The starboard tail panel of a V-tail drone carries one moving surface, 300 a year. Measure out from its inner end, and aft from the hinge pin.

A piano hinge lies on the panel's inner, upward face, its pin 1.7 mm above the surface's skin line. Its 0.8 mm leaf takes six 2.2 mm screws, 9.5 mm aft, every 125 mm from 37.5 to 662.5 mm out; each is 6.5 mm long. The panel ahead is 21.4 mm thick, ends 1 mm ahead of the pin, and stops 700 mm out. The surface swings 25° both ways. A 3 mm control horn stands in it 148 mm out, its foot from 16 to 66 mm aft.

Keep clear of a silencer: nothing inboard of a 45° line running aft and outward from the inner end. A propeller turns about 200 mm aft. At 55 m/s the air load is some 3 N m. Tail weight costs ballast.

Tail weight is paid for twice, so I rout the surface from solid cedar, which is light and still holds small screws. It is a plain wedge: 21.2 mm thick at the hinge, about 2 mm at the trailing edge, which lies 101 mm aft of the pin.

With the hinge on one face, the other face would jam against the panel. The front is therefore bevelled by 24°, which leaves nearly 3 mm at the far face at 25° of swing. The root is cut back at 45° past the silencer.

A slot 3.3 mm wide takes the horn and stops 8 mm above the far face, so the wood there stays whole. Six 1.6 mm pilot holes match the hinge leaf and keep the screws from splitting the grain. Orange paint seals the wood.

CAD program (CadQuery, mm):

```python
"""Right ruddervator."""

import math
import cadquery as cq

PLAY = 0.3
FIN_SPAN = 741
FIN_SERVO = (338, 176)
RUDDER_S, RUDDER_CHORD, RUDDER_T, RUDDER_WEDGE, RUDDER_CUT = 41, 101, 21.2, 10.6, 45
HINGE_T = 0.8
HINGE_GAP = 1
HINGE_SCREWS = 6
HINGE_PITCH = 125
HINGE_PILOT = 1.6
HINGE_SCREW_X, HINGE_SCREW_L = -9.5, 6.5
FLAP_BEVEL = 24
HORN_T = 3
HORN_FOOT = (-66, -16)
HORN_FLOOR = 8
ARM_R = 20
BALL_UP = 5.5


def tan(degrees):
    return math.tan(math.radians(degrees))


FLAP_SPAN = FIN_SPAN - RUDDER_S
HORN_S = FIN_SERVO[1] - RUDDER_S + ARM_R - BALL_UP - HORN_T / 2


def leaf_holes():
    middle = FLAP_SPAN / 2
    return [(HINGE_SCREW_X, middle + (k - (HINGE_SCREWS - 1) / 2) * HINGE_PITCH) for k in range(HINGE_SCREWS)]


def pilot_depth():
    return HINGE_SCREW_L - HINGE_T + 1


def flap_section():
    chord, t, wedge = RUDDER_CHORD, RUDDER_T, RUDDER_WEDGE
    return [(-chord, 0), (-HINGE_GAP - t * tan(FLAP_BEVEL), 0), (-HINGE_GAP, t - HINGE_GAP * tan(wedge)), (-chord, t - chord * tan(wedge))]


def flap():
    """A wedge, bevelled under its hinge and slotted for the horn."""
    chord = RUDDER_CHORD
    # the ruddervator's root clears the silencer
    outline = (
        cq.Workplane("XY")
        .polyline([(0, 0), (0, FLAP_SPAN), (-2 * chord, FLAP_SPAN), (-2 * chord, 2 * chord * tan(RUDDER_CUT))])
        .close()
        .extrude(chord, both=True)
    )
    horn_slot = (
        cq.Workplane("XY", origin=(sum(HORN_FOOT) / 2, HORN_S, HORN_FLOOR))
        .slot2D(HORN_FOOT[1] - HORN_FOOT[0] + HORN_T + PLAY, HORN_T + PLAY)
        .extrude(chord)
    )
    slope = math.radians(RUDDER_WEDGE)
    hinge_face = cq.Plane(
        origin=(0, 0, RUDDER_T),
        xDir=(math.cos(slope), 0, math.sin(slope)),
        normal=(-math.sin(slope), 0, math.cos(slope)),
    )
    return (
        cq.Workplane("XZ")
        .polyline(flap_section())
        .close()
        .extrude(FLAP_SPAN + chord, both=True)
        .intersect(outline)
        .cut(horn_slot)
        .copyWorkplane(cq.Workplane(hinge_face))
        .pushPoints(leaf_holes())
        .hole(HINGE_PILOT, pilot_depth())
    )


port = flap()

result = port.mirror("XZ")
```
